Carry the incubator's electrical units (0.7 kg, your layout) dry above its water tank, and form the console's rear wall. Datum: cabinet centre x, front face y, room floor z.

- Painted wrap: 657.6 mm wide inside, y 1.2 to 565.8, rim z 876; enter from above.
- Insulation top: z 846.
- Front screws, 4.2 mm tapping (x, z): (±317, 866), (±277, 868). Rear, the same: (±200, 868), (±200, 990).
- Rear wall: mains inlet 27.2 x 31.2 at (-230, 930), alarm socket 20 x 10 at (290, 930), M10 gas barb at (235, 888).
- Left side: breaker, 22 along y, 30 high, at y 60, z 957.
- Front cover's lowest fittings: between x ±263, back to y 16.
- Two 10 mm pipes: rise at x 195 and 250, y 60, then run forward.
- Blower well, for leads and hoses: 312 x 204 about (66, 310).
- Float boss: 24 mm, at (285, 480), top z 856.
- Tank heater's lead: rises at (-317, 553), through a grommet for a 10.2 mm hole.
- Hood, lowered over the deck: 664.6 mm wide inside, underside of its top z 1,001.8.

Yearly: 3,000.

This part stays dry, so painted DC01 steel serves and stainless would only add cost. It is laser-cut from 1.2 mm sheet and folded.

The floor lies at z = 854, with 6.6 mm between its underside and the insulation. It is 656.6 mm wide, which leaves 0.5 mm on each side in the coated wrap. The side edges turn up 46 mm and stiffen it. The rear edge rises to z = 1,000 as the console's wall, and an ear on the left rises to z = 985 for the breaker.

At the front only two upturned tabs remain, for the screws. Between them the floor is cut back to y = 22 for the cover's fittings. At the pipes it is cut to y = 72 and open to the front; otherwise the bent pipes would stop the deck on its way down.

A 282 x 144 mm opening over the well passes leads and hoses. A 27 mm hole clears the float boss by 1.5 mm all round.

CAD program (CadQuery, mm):

```python
"""Deck. Floor and rear wall of the console, with an ear for the breaker.

The solid's z = 0 is the upper face of the deck's floor, 854 mm above the room floor.
"""

import cadquery as cq

WIDTH = 660
DEPTH = 567
SHEET = 1.2
PILOT = 3.2
ROOM_H = 681
ROOM_Z = 452.5
LINER = 1
WATER = 27
TANK_H = ROOM_H + 2 * (LINER + WATER + SHEET)
TANK_Z1 = ROOM_Z + TANK_H / 2
WELL_AT, WELL_W, WELL_D = (66, 310), 312, 204
CHASE_AT = (-317, 553)
FLOAT_AT = (285, 480)
FILL = (250, 22, 863, 60, TANK_Z1)
VENT = (195, -8, 859, 60, TANK_Z1)
CONSOLE_W = 668
CONSOLE_H = 120
CONSOLE_Z = 943
HOOD_X, TOP, DECK_Z = CONSOLE_W / 2 - 0.5, CONSOLE_Z + CONSOLE_H / 2, 854
DECK_X, DECK_REAR = WIDTH / 2 - SHEET - 0.5, DEPTH - SHEET - 0.3  # it drops into the coated wrap
HEADER_SCREWS, WRAP_SCREWS, REAR_SCREWS = [(-277, 868), (277, 868)], [(-317, 866), (317, 866)], [(-200, 868), (200, 868)]
HOOD_SCREWS = [(-200, 990), (200, 990)]
ROCKER_AT = (60, 957)
SUPPLY_AT, RELAY_AT, GUARD_AT, VALVE_AT, VALVE_PORT = (-230, 250), (-170, 440), (-160, 365), (235, 420), 34
INLET_AT, ALARM_AT, GAS_INLET_AT = (-230, 930), (290, 930), (VALVE_AT[0], DECK_Z + VALVE_PORT)  # on the rear wall
INLET_BODY, ALARM_BODY, BREAKER_BODY = (27.2, 31.2, 40), (20, 10, 16), (22, 30, 24)
DECK_STUDS = [(-150, 530), (-150, 500), (-255, 130), (-20, 430)]
SUPPLY_FEET, RELAY_FEET, VALVE_FEET = [(-55, 0), (55, 0)], [(0, -23.8), (0, 23.8)], [(-20, 0), (20, 0)]
CONTROL_AT = (-40, 130)
CONTROL_SCREWS = [(x, y) for x in (-70, 0, 70) for y in (-45, 45)]


def about(centre, spots):
    return [(centre[0] + x, centre[1] + y) for x, y in spots]


UNIT_SCREWS = about(SUPPLY_AT, SUPPLY_FEET) + about(RELAY_AT, RELAY_FEET) + about(GUARD_AT, RELAY_FEET) + about(VALVE_AT, VALVE_FEET)


def upright(y=0, z=0):
    """The plane across x and z at y; heights on it count from z."""
    return cq.Workplane("XZ", origin=(0, y, z))


def holes(plane, diameter, spots, reach=5):
    return plane.pushPoints(spots).circle(diameter / 2).extrude(reach, both=True)


def block(x0, x1, y0, y1, z0, z1):
    return cq.Workplane(origin=(x0, y0, z0)).box(x1 - x0, y1 - y0, z1 - z0, centered=False)


def folded(plane, start, end, start_top, end_top, length):
    """Sheet bent up at both ends, centred on the plane, with its floor just below zero."""
    inner, outer = SHEET, 2 * SHEET
    return (
        plane.moveTo(start, start_top)
        .lineTo(start, outer - SHEET)
        .tangentArcPoint((outer, -outer))
        .lineTo(end - outer, -SHEET)
        .tangentArcPoint((outer, outer))
        .lineTo(end, end_top)
        .lineTo(end - SHEET, end_top)
        .lineTo(end - SHEET, inner)
        .tangentArcPoint((-inner, -inner))
        .lineTo(start + SHEET + inner, 0)
        .tangentArcPoint((-inner, inner))
        .lineTo(start + SHEET, start_top)
        .close()
        .extrude(length / 2, both=True)
    )


x, rear, high = DECK_X, DECK_REAR, TOP - 3 - DECK_Z
well = (
    cq.Workplane(origin=(*WELL_AT, 0))
    .box(WELL_W - 30, WELL_D - 60, 10)
    .edges("|Z")
    .fillet(15)
)
deck = (
    folded(upright(DEPTH / 2), -x, x, 46, 46, DEPTH - 10)
    .union(folded(cq.Workplane("YZ"), SHEET, rear, 21, high, WIDTH - 10))
    .union(block(-HOOD_X + 2, HOOD_X - 2, rear - SHEET, rear, 24, high))
    .union(block(-x, SHEET - x, 5, 135, 24, ROCKER_AT[1] - DECK_Z + 28))
    .cut(block(-266, 266, 0, 22, -5, 25))
    .cut(block(VENT[0] - 10, 266, 0, FILL[3] + 12, -5, 25))
    .cut(well)
    .cut(holes(cq.Workplane("XY"), 27, [FLOAT_AT]))
    .cut(holes(cq.Workplane("XY"), 10.2, [CHASE_AT]))
    .cut(holes(cq.Workplane("XY"), 4.2, about(CONTROL_AT, CONTROL_SCREWS)))
    .cut(holes(cq.Workplane("XY"), 4, DECK_STUDS))
    .cut(holes(cq.Workplane("XY"), PILOT, UNIT_SCREWS))
    .cut(holes(upright(0, -DECK_Z), PILOT, HEADER_SCREWS + WRAP_SCREWS))
    .cut(holes(upright(rear, -DECK_Z), PILOT, REAR_SCREWS + HOOD_SCREWS))
    .cut(holes(upright(rear, -DECK_Z), 10.2, [GAS_INLET_AT]))
)
wall, ear = upright(rear, -DECK_Z), cq.Workplane("YZ", origin=(-x, 0, -DECK_Z))
for plane, spot, (wide, tall, _) in ((wall, INLET_AT, INLET_BODY), (wall, ALARM_AT, ALARM_BODY), (ear, ROCKER_AT, BREAKER_BODY)):
    deck = deck.cut(plane.center(*spot).box(wide + 0.2, tall + 0.2, 5))

result = deck
```
